Design the moving table of a six-legged positioning machine. Datum: its centre, x and y level.

It rests on six blocks, in three pairs. The first pair covers x = ±3 to ±53, y = −232 to −282. Each block is held from above by four M5 screws, at x = ±12 and ±40, y = −238.3 and −275.3, and by two 5 mm dowels at x = ±26 on the same y. The other pairs follow at 120° and 240°.

On top, payload adapters use M6 threads on a 50 mm grid through the centre, and two 6 mm dowels at (±75, 25). Nothing may stand above the top face.

The payload is 225 kg, centred, and the table follows motions up to 10 Hz, so stiffness matters. So does weight, since the legs carry it. Adapters are changed often. We build 12 a year.

The supports are three pairs, so the plate is a star with three arms, 135 mm wide and reaching 295 mm from the centre. A disc that covers the arms' corners would weigh 40 kg in 18 mm steel, and the star weighs 16. Radii of 80 mm join the arms, where the bending load turns from one into the next.

It is S235, laser-cut, ground on both faces and painted, with the top face, the block seats and all holes masked, since paint would creep under the screws, wear off under the adapters and close the dowel holes. The bare steel is oiled against rust. Steel keeps its M6 threads through many adapter changes. At 18 mm thick I estimate a sag of 0.2 mm at the middle, still to be tested. That puts the bounce near 35 Hz, well above 10.

Counterbores 9.5 mm deep sink the M5 heads below the surface. There are 28 M6 threads, all clear of the blocks and the edges. They go right through, so dirt can fall out. The holes for the block dowels are 5.05 mm, so that the plate lifts off. The two for the adapters' dowels are 6.05 mm, so that the adapters lift off too. In a 6.00 mm hole a standard dowel of 6.004 to 6.012 mm would jam. Edges are chamfered 0.5 mm.

The model, in CadQuery:

```python
"""Top plate. The origin is the centre of its underside, z up."""

from math import cos, hypot, radians, sin, sqrt
import cadquery as cq

LONG_SIDE, CORNER_SIDE = 688, 170  # outer edges of the base
TUBE = 80
LEAN = 30  # of each leg from upright, in the plane of its beam
LEG_LENGTH = 545  # gimbal centre to ball centre at mid-stroke
FOOT_X = 312  # gimbal centre, from the beam's middle
BEAM_TURNS = (0, 120, 240)
BEAM_Y = (LONG_SIDE + 2 * CORNER_SIDE) / (2 * sqrt(3)) - TUBE / 2
BALL_X = FOOT_X - LEG_LENGTH * sin(radians(LEAN))
LEAD_IN = 0.5
EDGE = 0.5  # chamfer round the plate's outline, at both faces
DEBURR = 0.3  # on cut edges that a hand meets
CLEAR = {2: 2.4, 2.5: 2.9, 3: 3.4, 4: 4.5, 5: 5.5, 10: 11}  # ISO 273 medium
SINK = {2: 4.3, 3: 6.2, 4: 8.2, 5: 9.5}  # counterbores
DOWEL_D = 5
DOWEL_SLIP = DOWEL_D + 0.05


def turned(x, y, angle):
    """A point turned about the plate's centre."""
    c, s = cos(radians(angle)), sin(radians(angle))
    return (x * c - y * s, x * s + y * c)


TOP_T, ARM_W, ARM_R, ARM_BLEND, ARM_CORNER = 18, 135, 295, 80, 5  # of steel: the rated load sinks its middle by 0.2
WEDGE_W = 50
WEDGE_HOLES = [(x, y) for x in (-27.5, 0.5) for y in (-18.5, 18.5)]
WEDGE_DOWELS = [(-13.5, y) for y in (-18.5, 18.5)]
TOP_SINK, GRID, GRID_THREAD, GRID_MARGIN, PAYLOAD_DOWEL = 9.5, 50, 6, 14, 6
PAYLOAD_SLIP = PAYLOAD_DOWEL + 0.05  # a standard dowel measures 6.004 to 6.012
PAYLOAD_DOWELS = [(x, GRID / 2) for x in (-1.5 * GRID, 1.5 * GRID)]
SIDES = [(turn, hand) for turn in BEAM_TURNS for hand in (1, -1)]  # right-hand leg first


def on_wedges(points):
    """The points of one wedge, repeated at all six."""
    return [turned(hand * (BALL_X + x), hand * y - BEAM_Y, turn) for turn, hand in SIDES for x, y in points]


TOP_HOLES = on_wedges(WEDGE_HOLES)
TOP_DOWELS = on_wedges(WEDGE_DOWELS)


def on_an_arm(x, y):
    spots = [turned(x, y, -turn) for turn in BEAM_TURNS]
    return any(abs(px) < ARM_W / 2 - GRID_MARGIN and -GRID < -py < BEAM_Y - WEDGE_W / 2 - GRID_MARGIN for px, py in spots)


PAYLOAD_HOLES = [(i * GRID, j * GRID) for j in range(-5, 6) for i in range(-5, 6) if on_an_arm(i * GRID, j * GRID)]


def rims(points, d):
    """Picks the circular edges of this diameter round these points."""

    def is_rim(e):
        if e.geomType() != "CIRCLE" or abs(e.radius() - d / 2) > 1e-4:
            return False
        c = e.Center()
        return any(hypot(c.x - x, c.y - y) < 1e-3 for x, y in points)

    return is_rim


def bore(part, points, d, lead):
    """Through holes, with a lead-in at both faces."""
    drilled = part.faces(">Z").workplane(origin=(0, 0, 0)).pushPoints(points).hole(d)
    return drilled.edges().filter(rims(points, d)).chamfer(lead)


# each arm gives the notch on its left and its two outer corners
ARM = [(-ARM_W / 2, -ARM_W / (2 * sqrt(3))), (-ARM_W / 2, -ARM_R), (ARM_W / 2, -ARM_R)]
top_outline = [turned(x, y, turn) for turn in BEAM_TURNS for x, y in ARM]

plate = (
    cq.Workplane("XY")
    .polyline(top_outline)
    .close()
    .extrude(TOP_T)
    .edges("|Z")
    .filter(lambda e: e.Center().Length < ARM_W)
    .fillet(ARM_BLEND)
    .edges("|Z")
    .filter(lambda e: e.Center().Length > ARM_R)
    .fillet(ARM_CORNER)
    .faces("|Z")
    .edges()
    .chamfer(EDGE)
)

plate = (
    plate.faces(">Z")
    .workplane(origin=(0, 0, 0))
    .pushPoints(TOP_HOLES)
    .cboreHole(CLEAR[5], SINK[5], TOP_SINK)
    .faces(">Z")
    .edges()
    .filter(rims(TOP_HOLES, SINK[5]))
    .chamfer(DEBURR)
)
plate = bore(plate, TOP_DOWELS, DOWEL_SLIP, LEAD_IN)
plate = bore(plate, PAYLOAD_HOLES, GRID_THREAD, DEBURR)
plate = bore(plate, PAYLOAD_DOWELS, PAYLOAD_SLIP, LEAD_IN)

result = plate
```
